The lower part of a plug-in battery pack for a toy quadcopter. Datum: middle of the craft, y aft, z from the floor.

- Cell: 25 × 32 × 9 mm, centred on y 3.7, with a soft 1.5 mm pad above and below. It needs 2 mm of height to swell.
- Socket: 7.4 × 3.6 mm at (−7.5, 23.2), underside z 18.5, leads below.
- Lid: z 21.05 to 21.8, with four 5 mm wide tabs at x ±7.5, front and rear.
- Well in the craft's belly: entered from below at z 13.7, ceiling z 23.2. Its guides leave 28.4 × 41 mm, centred on y 6.5.
- Sills in the well: inner faces x ±17.9, from z 17.6 to 19.4, at y 3.25. The well's sides are open from y −8.5 to 23.
- Cushions: two of soft foam, 10 × 4 mm, in the well's ceiling at (0, −9.75) and (0, 16.25). They hang down to z 20.8, so the lid squeezes them by 1 mm and they press the pack down onto the sills.
- Thumb and finger release it, hundreds of times.
- It must stay in through flips and falls.
- 100,000 a year.

Latches that flex hundreds of times, in one piece with the case, point to PP. It is injection moulded with 0.75 mm walls, 28 × 40.6 mm, which leaves 0.2 mm a side in the guides.

Each latch is an arm along the side, 1.9 mm thick at the rim and rooted near the rear, 17 mm from its barb. The barb catches 0.8 mm on the sill. Bending it free strains the root by 1.5 × 1.9 × 0.8 / 17² = 0.8 %, and takes an estimated 3.5 N. A ramp above the barb lets the pack click in. Three ribs below give the fingers a grip.

The rim stops 0.35 mm short of the well's ceiling, the overtravel that the click needs.

Inside, the cell has about 0.6 mm free all round and 2.1 mm in height. A partition keeps it off the socket, carries the lid and backs the latch roots. Its notch passes the leads. Two ribs hold the socket up, and slots in the end walls take the lid's tabs.

The model, in build123d:

```python
"""Battery tray."""

import math
from build123d import *

THIN_WALL = 0.75
INSIDE_R = 0.3
DRAFT = 1
FLOOR_Z = 23.2
PACK_W, PACK_L, PACK_Y, PACK_R, PACK_Z, PACK_CHAMFER = 28, 40.6, 6.5, 1.6, 9.2, 0.25
PACK_PLAY = 0.35  # the overtravel that lets the latches click; the cushions take it up
PACK_RIM = FLOOR_Z - PACK_PLAY
LID_TOP = 21.8
LID_TAB_X = 7.5
LID_TAB_W = 5
LID_Z = LID_TOP - THIN_WALL
PARTITION_Y, PARTITION_NOTCH_X, PARTITION_NOTCH_W, PARTITION_NOTCH_Z = 20.8, 7, 4, 11
LATCH_X, LATCH_T, LATCH_ROOT, LATCH_TIP, LATCH_Z, LATCH_ROOT_T = 15.8, 1.9, 20.4, 2, 12, 2
BARB_L = 2.5
BARB_Z = 19.4
BARB_OUT = 1
GRIP_L, GRIP_OUT, GRIP_RIBS, GRIP_PITCH = 8, 2, 3, 2.2
POWER_X = -7.5
POWER_BOTTOM = 18.5


def lean(height, draft=DRAFT):
    return abs(height) * math.tan(math.radians(draft))


def slab(w, l, r, z0, z1, at=(0, 0), draft=DRAFT):
    """A rounded block, w x l at z0, that narrows by its draft toward z1."""
    with BuildPart() as block:
        for z, inset in ((z0, 0), (z1, lean(z1 - z0, draft))):
            with BuildSketch(Plane((*at, z))):
                RectangleRounded(w - 2 * inset, l - 2 * inset, max(r - inset, 0.1))
        loft(ruled=True)
    return block.part


def pocket(w, l, r, z0, z1, at=(0, 0), draft=DRAFT):
    """A slab that is rounded at z1, to hollow a moulding."""
    with BuildPart() as core:
        add(slab(w, l, r, z0, z1, at, draft))
        fillet(core.edges().group_by(Axis.Z)[-1 if z1 > z0 else 0], INSIDE_R)
    return core.part


def brick(x0, x1, y0, y1, z0, z1):
    return Solid.make_box(abs(x1 - x0), abs(y1 - y0), abs(z1 - z0), Plane((min(x0, x1), min(y0, y1), min(z0, z1))))


def pack_outline(grow, z0, z1, draft=0.5):
    """The battery pack's outline, grown by grow."""
    return slab(PACK_W + 2 * grow, PACK_L + 2 * grow, PACK_R + grow, z0, z1, (0, PACK_Y), draft)


def latch():
    """The left latch: an arm along the case, with a barb whose ramp leads past the strike and a ribbed grip below it."""
    face = LATCH_X + LATCH_T
    with BuildPart() as arm:
        for end, bottom in ((LATCH_ROOT + LATCH_ROOT_T, LATCH_Z), (LATCH_TIP + GRIP_L, PACK_Z)):
            add(slab(LATCH_T, end - LATCH_TIP, 0.2, PACK_RIM, bottom, (LATCH_X + LATCH_T / 2, (end + LATCH_TIP) / 2), 0.5))
        wall = PACK_W / 2 - 0.5
        add(slab(face - wall, LATCH_ROOT_T, 0.2, PACK_RIM, LATCH_Z, ((face + wall) / 2, LATCH_ROOT + LATCH_ROOT_T / 2), 0.5))
        with BuildSketch(Plane.XZ.offset(-LATCH_TIP - 0.2)):
            Polygon((face - 0.2, BARB_Z), (face + BARB_OUT, BARB_Z), (face + BARB_OUT, BARB_Z + 0.6), (face, PACK_RIM), (face - 0.2, PACK_RIM), align=None)
        extrude(amount=0.2 - BARB_L)
        for z in (PACK_Z + k * GRIP_PITCH for k in range(GRIP_RIBS)):
            with BuildSketch(Plane.XZ.offset(-LATCH_TIP - 0.4)):
                Polygon((face - 0.3, z), (face + GRIP_OUT, z), (face + GRIP_OUT, z + THIN_WALL), (face - 0.3, z + THIN_WALL + 0.3), align=None)
            extrude(amount=0.8 - GRIP_L)
    return arm.part


def lid_slots(end):
    """Through the tray's front (-1) or rear (1) wall, for the lid's tabs."""
    wall = PACK_Y + end * PACK_L / 2
    return [brick(x - LID_TAB_W / 2 - 0.2, x + LID_TAB_W / 2 + 0.2, wall - end * (THIN_WALL + 0.1), wall + end, LID_Z, LID_TOP + 0.05) for x in (LID_TAB_X, -LID_TAB_X)]


floor, inside = PACK_Z + THIN_WALL, PACK_Y + PACK_L / 2 - THIN_WALL
with BuildPart() as tray:
    add(pack_outline(0, PACK_RIM, PACK_Z))
    chamfer(tray.edges().group_by(Axis.Z)[-1], PACK_CHAMFER)
    add(latch())
    add(latch().mirror(Plane.YZ))
    add(pocket(PACK_W - 2 * THIN_WALL, PACK_L - 2 * THIN_WALL, PACK_R - THIN_WALL, PACK_RIM, floor, (0, PACK_Y), 0.5), mode=Mode.SUBTRACT)
    # The partition shields the cell from the socket, carries the lid and backs the latches' roots
    partition = slab(PACK_W - 1, THIN_WALL + 0.16, 0.1, floor, LID_Z, (0, PARTITION_Y), 0.5)
    add(partition - slab(PARTITION_NOTCH_W, 4, 0.2, LID_Z, PARTITION_NOTCH_Z, (PARTITION_NOTCH_X, PARTITION_Y)))
    # Two ribs carry the socket and leave a lane for its leads
    for y in (PARTITION_Y + 0.6, inside - 0.6):
        add(slab(THIN_WALL + 0.15, 1.8, 0.1, floor, POWER_BOTTOM, (POWER_X, y), 0.5))
    add(lid_slots(-1) + lid_slots(1), mode=Mode.SUBTRACT)

result = tray.part
```
